- Upper shell of a wheelchair's hand controller, 300 a year; handled all day and wiped wet.
- Datum: joystick axis, on the armrest; x forwards, z up.
- Joystick: 32 mm body, flange seat at z 69, 2.9 tapping screws at y ±25.5.
- Keypad plane: starts at x 28, z 69 and rises forwards at 12.5°; u runs along it. A 62 × 48 mm membrane is glued on, centred at u 44.
- Keys, 10 mm round: (u, y) = (24, ±13), (64, ±13), (44, 0). Displays, 18 × 5 mm: (44, ±16).
- Circuit board 10 mm under that plane, 2.2 tapping screws at u 24 and 64.
- Lower shell: joint 12 mm under the keypad plane and parallel to it, an oval from x −37 to 123, 77 wide. 2.9 tapping screws from below at (27, ±22) and (109, 0).

A curved oval shell with a raised deck, fifteen openings and posts and a sloping face is work for a mould, even at 300 a year. ABS stands knocks and wiping, and takes tapping screws directly.

The walls are 2.5 mm. A round deck, about 64 mm across, lifts the joystick's seat level to z = 69 while the keypad slopes up ahead of it. Everything draws straight up and down: the openings and posts stand upright with 1° of draft, although the keypad leans. At the sloping face the key openings are 11.6 to 11.9 mm, and the displays' 19.1 × 5.5 mm at their tightest. That leaves the board 0.8 mm of play a side across the keys, but only about 0.25 mm across the displays, so the drill jig for its pilots must be set by the displays' openings.

Two kinds of screw post hang from the roof for joystick and lower shell, with 2.3 mm pilot holes moulded in. The two board posts end on the board's own sloping plane. Their 1.8 mm pilots are square to that plane and would lock in the mould, so they are drilled afterwards.

The part in FreeCAD (millimetres):

```python
"""Controller top."""

import math

import FreeCAD as App
import Part
from FreeCAD import Vector


def polar(length, angle, start=(0, 0)):
    return (start[0] + length * math.cos(math.radians(angle)), start[1] + length * math.sin(math.radians(angle)))


DRAFT = 1
SHELL_WALL = 2.5
DECK = 69
DECK_D = 62
KEYPAD_X = 28
KEYPAD_TILT = 12.5
SPLIT = 12
WAIST_X = 12
LID_ROWS = ((0, -37, 123, 38.5), (0.5, -36.5, 122, 38), (0.85, -35.5, 120, 36.5), (1, -33.5, 117, 34))
STICK_D = 32
STICK_SCREWS = (-25.5, 25.5)
KEYS, KEY_D = ((64, 13), (24, 13), (64, -13), (24, -13), (44, 0)), 10  # faster, slower, on, off, horn
DISPLAYS, DISPLAY_SIZE = ((44, 16), (44, -16)), (18, 5)  # speed, battery
KEY_BOARD_DROP = 10
KEY_BOARD_HOLES = ((24, 0), (64, 0))
SHELL_SCREWS = ((27, -22), (27, 22), (109, 0))
FLIP = App.Placement(Vector(0, 0, 0), App.Rotation(Vector(1, 0, 0), 180))


def strip(middle, length, width, z):
    x, y = middle
    corners = [Vector(x + i * length / 2, y + k * width / 2, z) for i, k in ((-1, -1), (1, -1), (1, 1), (-1, 1))]
    return Part.makePolygon(corners + corners[:1])


def drilled(d, depth):
    """A blind hole down from the origin, with the drill's point."""
    point = Part.makeCone(0, d / 2, 0.3 * d, Vector(0, 0, -depth - 0.3 * d))
    return Part.makeCylinder(d / 2, depth, Vector(0, 0, -depth)).fuse(point)


def dish(d, depth, draft, radius):
    """A drafted boss on z = 0 with its top edge rounded."""
    solid = Part.makeCone(d / 2, d / 2 - depth * math.tan(math.radians(draft)), depth)
    return solid.makeFillet(radius, [e for e in solid.Edges if e.CenterOfMass.z > depth - 0.01])


KEYPAD = App.Placement(Vector(KEYPAD_X, 0, DECK), App.Rotation(Vector(0, 1, 0), -KEYPAD_TILT))
SEAM = KEYPAD * App.Placement(Vector(0, 0, -SPLIT), App.Rotation())
BOARD_TOP, SLOPE = -KEY_BOARD_DROP, math.tan(math.radians(KEYPAD_TILT))
LID_H = SPLIT * math.hypot(1, SLOPE)


def seam_z(x):
    return DECK - LID_H + (x - KEYPAD_X) * SLOPE


def smooth_rows(rows, count):
    """Rows at even steps, on curves that pass through the given ones and never overshoot them."""
    steps = [b[0] - a[0] for a, b in zip(rows, rows[1:])]
    rates = [[(v - u) / h for u, v in zip(a, b)] for a, b, h in zip(rows, rows[1:], steps)]
    slopes = [rates[0], *([2 * p * q / (p + q) if p * q > 0 else 0 for p, q in zip(a, b)] for a, b in zip(rates, rates[1:])), rates[-1]]
    for i in range(count):
        s, k = i / (count - 1), 0
        while k < len(steps) - 1 and s > steps[k]:
            s, k = s - steps[k], k + 1
        t, h = s / steps[k], steps[k]
        yield [(1 + 2 * t) * (1 - t) ** 2 * a + t * (1 - t) ** 2 * h * p + t * t * (3 - 2 * t) * b + t * t * (t - 1) * h * q
               for a, b, p, q in zip(rows[k], rows[k + 1], slopes[k], slopes[k + 1])]


def plan_oval(rear, front, half, height):
    """A full oval seen from above; height gives z for each x."""
    points = []
    for k in range(32):
        c, s = polar(1, 180 + 360 * k / 32)
        r = (abs(c) ** 3 + abs(s) ** 3) ** (-1 / 3)
        x = WAIST_X + r * c * (front - WAIST_X if c > 0 else WAIST_X - rear)
        points.append(Vector(x, half * r * s, height(x)))
    curve = Part.BSplineCurve()
    curve.interpolate(Points=points, PeriodicFlag=True, Parameters=[float(k) for k in range(33)])
    return Part.Wire([curve.toShape()])


def lid(wall=0.0):
    """The upper shell's outside with the joystick's deck, or with wall the room in it."""
    ovals = [plan_oval(rear + wall, front - wall, half - wall, lambda x: seam_z(x) + up * (LID_H - wall)) for up, rear, front, half in smooth_rows(LID_ROWS, 7)]
    body = Part.makeLoft(ovals, True, False, False, 8)
    low = seam_z(-DECK_D / 2) + 1
    deck = dish(DECK_D + 3 - 2 * wall, DECK - wall - low, 2 * DRAFT, 3 - wall).translated(Vector(0, 0, low))
    above = Part.makeBox(300, 100, 100, Vector(-150, -50, 0.5)).transformed(SEAM.toMatrix())
    return body.fuse(deck.common(above)).removeSplitter()


def on_keypad(spots, depth=0.0):
    return [KEYPAD * App.Placement(Vector(*at, depth), App.Rotation()) for at in spots]


def cone(at, low, high, d, way):
    """A drafted post or hole of diameter d at its narrow end, which is the upper one for way = +1."""
    wide = d / 2 + (high - low) * math.tan(math.radians(DRAFT))
    return Part.makeCone(*(wide, d / 2)[::way], high - low, Vector(*at, low))


def peg(at, d, low, high):
    return Part.makeCylinder(d / 2, high - low, Vector(*at, low))


def under(place):
    return Part.makeBox(400, 200, 200, Vector(-200, -100, -200)).transformed(place.toMatrix())


def under_keypad(spots, depth):
    return [(at.Base.x, at.Base.y) for at in on_keypad(spots, depth)]


def display_hole(at, low, high):
    length, width = DISPLAY_SIZE[0] + 1.8, DISPLAY_SIZE[1] + 1.2
    taper = 2 * (high - low) * math.tan(math.radians(DRAFT))
    return Part.makeLoft([strip(at, length, width, low), strip(at, length - taper, width - taper, high)], True, True)


KEY_BOARD_PILOTS = [(at, 1.8, 5.5) for at in on_keypad(KEY_BOARD_HOLES, BOARD_TOP)]


def controller_top_moulding():
    posts = [cone(at, 40, 100, 6.4, -1) for at in SHELL_SCREWS] + [cone((0, y), DECK - 9, DECK, 6, -1) for y in STICK_SCREWS]
    board = under(on_keypad([(0, 0)], BOARD_TOP)[0])
    posts += [cone(at, 55, 90, 5.2, -1).cut(board) for at in under_keypad(KEY_BOARD_HOLES, BOARD_TOP + 2.5)]
    room = lid(SHELL_WALL)
    for post in posts:
        room = room.cut(post)
    part = lid().cut(room)
    holes = [cone((0, 0), DECK - 6, DECK + 1, STICK_D + 0.6, 1)]
    holes += [peg((0, y), 2.3, DECK - 10, DECK + 1) for y in STICK_SCREWS]
    holes += [cone(at, 60, 95, KEY_D + 1.2, 1) for at in under_keypad(KEYS, -SHELL_WALL / 2)]
    holes += [display_hole(at, 60, 95) for at in under_keypad(DISPLAYS, -SHELL_WALL / 2)]
    holes += [peg((x, y), 2.3, 40, seam_z(x) + 7.5) for x, y in SHELL_SCREWS]
    for hole in holes:
        part = part.cut(hole)
    return part


def make_controller_top():
    part = controller_top_moulding()
    for at, d, depth in KEY_BOARD_PILOTS:
        part = part.cut(drilled(d, depth).transformed((at * FLIP).toMatrix()))
    return part.removeSplitter()


result = make_controller_top()
Part.show(result)
```
